- Foot and carrying handle at each end of a bench-top vacuum filtration manifold. Two per unit, 2,000 a year.
- Datum: the axis of the level drain tube, 32 mm above the bench, where it meets the plate's inner face.
- Inner side: the tube's boss has a 32 mm shoulder. From it a key stands out 9.2 mm, 25.8 mm in diameter, with two upright flats 22.8 mm apart and corners rounded to 3.5 mm.
- Outer side: a screwed cap, 36 mm across, must clamp the plate against the shoulder. The cap's seal allows at most 11.5 mm between them.
- The tube must not roll under the funnels, even with 50 N sideways on a rim, 215 mm above its axis.
- Lifting: up to 53 N with full funnels, at worst by one end. Fingers have 25 mm free behind the plate.
- The unit is 248 mm high and must not tip on a 10 degree slope. The autoclave allows 120 mm of depth.
- Steam at 121 °C, 70% ethanol, no rust.

The clamped joint sets the thickness. The key is 9.2 mm long, so a 9 mm plate would let the cap land on the key and stay loose. I use 10 mm 304 plate, which is also under the 11.5 mm limit.

The outline and the hand slot are laser-cut. The keyed hole is milled, because its flats need a close 0.2 mm of play to stop the tube rolling. A push on a rim turns them with 10.7 N m. On a 6.8 mm arm that is 1.6 kN, or 34 MPa on the loaded half of each flat.

The plate is 100 mm wide with 8 mm corners, so its flat foot reaches 42 mm each side of the centre. At 10 degrees the centre of mass would have to be 42 / tan 10° = 238 mm up before the unit tipped, close to its top.

The 86 x 22 mm slot takes four fingers and leaves a 10 x 10 mm bar above it. Treated as simply supported, the bar sees 53 N x 86 mm / 4 on 167 mm³, about 7 MPa.

Outer and slot edges are rounded 1 mm for the hand. The keyed hole stays square-edged, since the shoulder bears on only 3 mm above and below it.

The part in CadQuery (millimetres):

```python
"""End plate."""

import cadquery as cq

TUBE_Z = 32
PLATE_W, PLATE_H, PLATE_T, PLATE_R, PLATE_ROUND = 100, 94, 10, 8, 1
GRIP_L, GRIP_W, GRIP_Y = 86, 22, 41
KEY_D = 26
KEY_AF = 23
KEY_R = 3.5


def keyed(d, across_flats, height, corner=0):
    """A round bar with two flats, square to x."""
    bar = (
        cq.Workplane("XY")
        .circle(d / 2)
        .extrude(height)
        .intersect(cq.Workplane("XY").rect(across_flats, 2 * d).extrude(height))
    )
    if corner:
        bar = bar.edges("|Z").fillet(corner)
    return bar


plate = (
    cq.Workplane("XY")
    .center(0, PLATE_H / 2 - TUBE_Z)
    .rect(PLATE_W, PLATE_H)
    .extrude(PLATE_T)
    .edges("|Z")
    .fillet(PLATE_R)
)
grip = cq.Workplane("XY").center(0, GRIP_Y).slot2D(GRIP_L, GRIP_W).extrude(PLATE_T)
plate = plate.cut(grip).faces("|Z").edges().fillet(PLATE_ROUND)

result = plate.cut(keyed(KEY_D, KEY_AF, PLATE_T, KEY_R))
```
